The front end of each landing skid on a toy quadcopter needs a fitting that joins two carbon rods and slides over carpet and short grass without digging in. From the point where their axes meet, a 1.5 mm skid rod runs straight back, starting 1.5 mm behind that point, and a 2 mm strut rises at 13 degrees from square, leaning back over the rod and starting 2 mm from the point; both are glued. The plane that holds both rods leans inward by 34 degrees from upright. A hard landing brings 18 N up from the floor, and 200,000 fittings are needed a year.

Two glued rods and a curved nose make a shape that a mould forms in one shot, so it is ABS, parted on the plane that holds both rods. Only the strut's seat is drilled afterwards.

The body is a round bar of 3.6 mm. Behind, it takes the skid rod 6 mm deep with 1.0 mm of wall round it. The strut goes into a 4 mm cup that reaches 8 mm up its axis and also gives it 6 mm of seat. Both bores are 0.1 mm over the rod, for glue. The rod's seat is blind and stops 1.5 mm short of the crossing point, where the rod begins.

In front the bar runs straight for 7 mm, then bends up by 30 degrees on a 16 mm radius and ends in a 3.9 mm ball. The bend lies in the leaning plane of the rods, so it shifts the centreline by 2.14 mm in that plane and lifts it from the floor by 2.14 x cos 34° = 1.8 mm. It leaves no edge to catch in carpet or grass.

The model, in CadQuery:

```python
"""Skid toe. The rods' axes meet at the origin; x points forward, and z lies in the rods' plane, 34 degrees from upright."""

import math
import cadquery as cq

LEAD_IN = 0.3
BOND_PLAY = 0.1  # a glued rod's seat is so much over size
DRILL_POINT = 0.3  # of its diameter
SKID_R = 1.8
SKID_ROD = 1.5
RAKE = 13
STRUT_D = 2
STRUT_START = 2
CUP_D, CUP_L = 4, 8
SLEEVE_L, TOE_FLAT, TOE_R, TOE_ANGLE, TOE_BALL, ROD_STOP = 7.5, 7, 16, 30, 1.95, 1.5
STRUT_BORE, ROD_BORE = STRUT_D + BOND_PLAY, SKID_ROD + BOND_PLAY


def rod_seat():
    """A plain seat with a lead-in at its mouth."""
    r = ROD_BORE / 2
    section = [(-SLEEVE_L, 0), (-SLEEVE_L, r + LEAD_IN), (-SLEEVE_L + LEAD_IN, r), (-ROD_STOP, r), (-ROD_STOP, 0)]
    return cq.Workplane("XZ").polyline(section).close().revolve(360, (0, 0), (1, 0))


def strut_seat():
    """A drilled seat, with room for glue and the drill's point beyond the strut's end."""
    r = STRUT_BORE / 2
    end = STRUT_START - BOND_PLAY
    section = [(0, CUP_L), (r + LEAD_IN, CUP_L), (r, CUP_L - LEAD_IN), (r, end), (0, end - DRILL_POINT * STRUT_BORE)]
    return cq.Workplane("XZ").polyline(section).close().revolve(360, (0, 0), (0, 1))


def strut_cup():
    """The socket on a skid fitting, and its bore."""
    section = [(0, 0), (SKID_R - 0.3, 0), (CUP_D / 2, STRUT_START + 0.5), (CUP_D / 2, CUP_L), (0, CUP_L)]
    cup = cq.Workplane("XZ").polyline(section).close().revolve(360, (0, 0), (0, 1))
    return [solid.rotate((0, 0, 0), (0, 1, 0), -RAKE) for solid in (cup, strut_seat())]


turn = math.radians(TOE_ANGLE)
tip = (TOE_FLAT + TOE_R * math.sin(turn), TOE_R * (1 - math.cos(turn)))
middle = (TOE_FLAT + TOE_R * math.sin(turn / 2), TOE_R * (1 - math.cos(turn / 2)))
bend = cq.Workplane("XZ").moveTo(-SLEEVE_L, 0).lineTo(TOE_FLAT, 0).threePointArc(middle, tip)
cup, seat = strut_cup()

toe = (
    cq.Workplane("YZ", origin=(-SLEEVE_L, 0, 0))
    .circle(SKID_R)
    .sweep(bend)
    .union(cq.Workplane("XY").sphere(TOE_BALL).translate((tip[0], 0, tip[1])))
    .union(cup)
    .cut(seat)
    .cut(rod_seat())
)

result = toe
```
